- Top plate of a drone's frame. It ties the clamps of three arms together and carries the avionics.
- Datum: x aft from the aircraft's centre; the plate's underside lies 25 above the arm axes.
- Arms at 0° (tail) and ±120°. Each has four M3 screws, at radius 39 and 79, 17.5 either side of the arm.
- Two spacer posts, M3, at x -100, y ±60.
- Flight controller on four M3 dampers, 55 square, centred at x -76.
- Satellite receiver: M3 at x -138, y ±12.
- Leads come up through the middle and near x -81, y ±44.
- The body shell leaves about 52 of width over each arm's end.
- At full thrust each arm pushes 1.2 kN towards the centre through this plate.
- 100 a year.

A flat plate with holes is a laser job: 6061-T6, 1.5 mm.

Three lobes, 46 wide, follow the arms out to radius 84 and stay 3 clear of the shell on each side. Each has a 20 x 20 window between its clamps to save mass. The 26 mm left beside it carries the arm's push: 1,200 N / (26 x 1.5) = 31 MPa, far below the 276 at which the alloy yields.

Forward of the arms the plate widens to reach the two posts, then narrows to a tongue for the satellite receiver, which ends at x -157.

Leads pass through a 36 mm opening in the middle and a 36 x 12 window at each side. A further 40 x 50 window lies under the flight controller, inside its four screws. Inside corners are rounded.

CAD program (FreeCAD, mm):

```python
"""Upper deck."""

import FreeCAD as App
import Part
from FreeCAD import Vector

STEM_ANGLES = (-120, 0, 120)
M3_CLEAR = 3.4
DECK_T = 1.5
CLAMP_R = (39, 79)
CLAMP_T = 10
CLAMP_DECK_PITCH = 35
UPPER_LOBE = 46
TONGUE_END = -157
TONGUE_WAIST = (-130, 26)
POST_AT = (-100, 60)
PILOT_WINDOW_AT = (-81, 44)
PILOT_X = -76
PILOT_PITCH = 55
GNSS_X = -138
GNSS_PITCH = 24
Z = Vector(0, 0, 1)


def pairs(x, y):
    return [(x, -y), (x, y)]


def grid(x, pitch_x, pitch_y):
    return [p for way in (-1, 1) for p in pairs(x + way * pitch_x / 2, pitch_y / 2)]


def turned(x, y, angle):
    p = App.Rotation(Z, angle).multVec(Vector(x, y, 0))
    return (p.x, p.y)


FRAME_SCREWS = [turned(*p, a) for a in STEM_ANGLES for r in CLAMP_R for p in pairs(r, CLAMP_DECK_PITCH / 2)]
PILOT_SCREWS = grid(PILOT_X, PILOT_PITCH, PILOT_PITCH)
GNSS_SCREWS = pairs(GNSS_X, GNSS_PITCH / 2)


def round_corners(shape, r):
    return shape.makeFillet(r, [e for e in shape.Edges if e.BoundBox.ZLength > DECK_T / 2])


def pierce(points, d):
    return [Part.makeCylinder(d / 2, DECK_T, Vector(x, y, 0)) for x, y in points]


def window(points, length, width, r=5):
    return [round_corners(Part.makeBox(length, width, DECK_T, Vector(x - length / 2, y - width / 2, 0)), r) for x, y in points]


def mirrored(points):
    return [*((x, -y) for x, y in points[::-1]), *points][::-1]


def stem_lobes(width):
    lobe = Part.makeBox(CLAMP_R[1] + CLAMP_T / 2, width, DECK_T, Vector(0, -width / 2, 0))
    return [lobe.rotated(Vector(), Z, a) for a in STEM_ANGLES]


def lobe_windows():
    opening = window([(sum(CLAMP_R) / 2, 0)], CLAMP_R[1] - CLAMP_R[0] - CLAMP_T - 10, 20, 6)[0]
    return [opening.rotated(Vector(), Z, a) for a in STEM_ANGLES]


corner = turned(CLAMP_R[1] + CLAMP_T / 2, UPPER_LOBE / 2, STEM_ANGLES[2])
plan = [Vector(x, y, 0) for x, y in mirrored([(TONGUE_END, 17), TONGUE_WAIST, (POST_AT[0] - 3, POST_AT[1] + 7), corner, (-5, 50), (CLAMP_R[0], UPPER_LOBE / 2 - 3)])]
deck = Part.Face(Part.makePolygon(plan + plan[:1])).extrude(Vector(0, 0, DECK_T))
deck = deck.multiFuse(stem_lobes(UPPER_LOBE)).removeSplitter()
deck = round_corners(deck, 3)
deck = deck.cut(
    lobe_windows()
    + window([(0, 0)], 36, 36, 17)
    + window([(PILOT_X, 0)], 40, 50, 8)
    + window(pairs(*PILOT_WINDOW_AT), 36, 12, 5)
    + pierce(FRAME_SCREWS + PILOT_SCREWS + GNSS_SCREWS + pairs(*POST_AT), M3_CLEAR)
)

result = deck
Part.show(result)
```
